The lid of our delivery robot hangs on two hinge arms, and an actuator and a spring strut lift it by a bar between them. This job is that bar; 60 a year.

Measure from the middle. The arms are 3 mm plates whose outer faces are at ±61.5 mm; their holes will be cut to suit you. The actuator's eye is at 0 and the strut's at -37 mm. Both are 16 mm wide with a 12 mm bore, and get bronze bushes to fit your diameter. They turn on the bar by about 80° at each lid movement.

The actuator pushes with up to 500 N before its brake slips, and the strut adds 170 N the same way. As the lid swings, the ends pass two posts at ±68.5 mm. The bar has to come out for service, in a tight space with no room for a press. Expect condensation.

It is a beam on two supports 120 mm apart. The actuator gives 500 × 120 / 4 = 15 N m in the middle, and the strut adds 2. A 12 mm eye must still hold a bush, so I take 9.525 mm bar, which leaves the bushes about 1.2 mm of wall. The stress is 17 N m / 85 mm³ = 200 MPa. That is close to the yield of a free-cutting stainless, so the bar is 42CrMo4, nickel-plated against condensation.

A clip at each end holds it and comes off with small tools. The grooves, 8 mm across and 1.1 mm wide, start 123.5 mm apart, which leaves 0.5 mm of play over the arms. They lie outside the supports, where the bar no longer bends, so their notches don't matter.

The ends reach ±65.3 mm, 3 mm short of the posts. They are chamfered by 0.6 mm to find their way through arms and bushes.

The model, in OpenSCAD:

```openscad
// Cross pin.

$fn = 96;

SHEET = 3.04;
HINGE_X = 60;
CROSS_PIN_D = 9.525;

CROSS_PIN_GRIP = 2 * HINGE_X + SHEET + 0.5;
CLIP_GROOVE = [8, 1.1];  // for DIN 6799 clips
CROSS_PIN_END = CROSS_PIN_GRIP / 2 + 3.5;
CROSS_PIN_PROFILE = [
    [0, -CROSS_PIN_END],
    [CROSS_PIN_D / 2 - 0.6, -CROSS_PIN_END],
    [CROSS_PIN_D / 2, 0.6 - CROSS_PIN_END],
    [CROSS_PIN_D / 2, CROSS_PIN_END - 0.6],
    [CROSS_PIN_D / 2 - 0.6, CROSS_PIN_END],
    [0, CROSS_PIN_END]
];

module tube_of(bore, outside, low, high) {
    rotate_extrude()
        translate([bore / 2, low])
            square([(outside - bore) / 2, high - low]);
}

difference() {
    rotate_extrude()
        polygon(CROSS_PIN_PROFILE);
    for (low = [CROSS_PIN_GRIP / 2, -CROSS_PIN_GRIP / 2 - CLIP_GROOVE[1]])
        tube_of(CLIP_GROOVE[0], CROSS_PIN_D + 1, low, low + CLIP_GROOVE[1]);
}
```
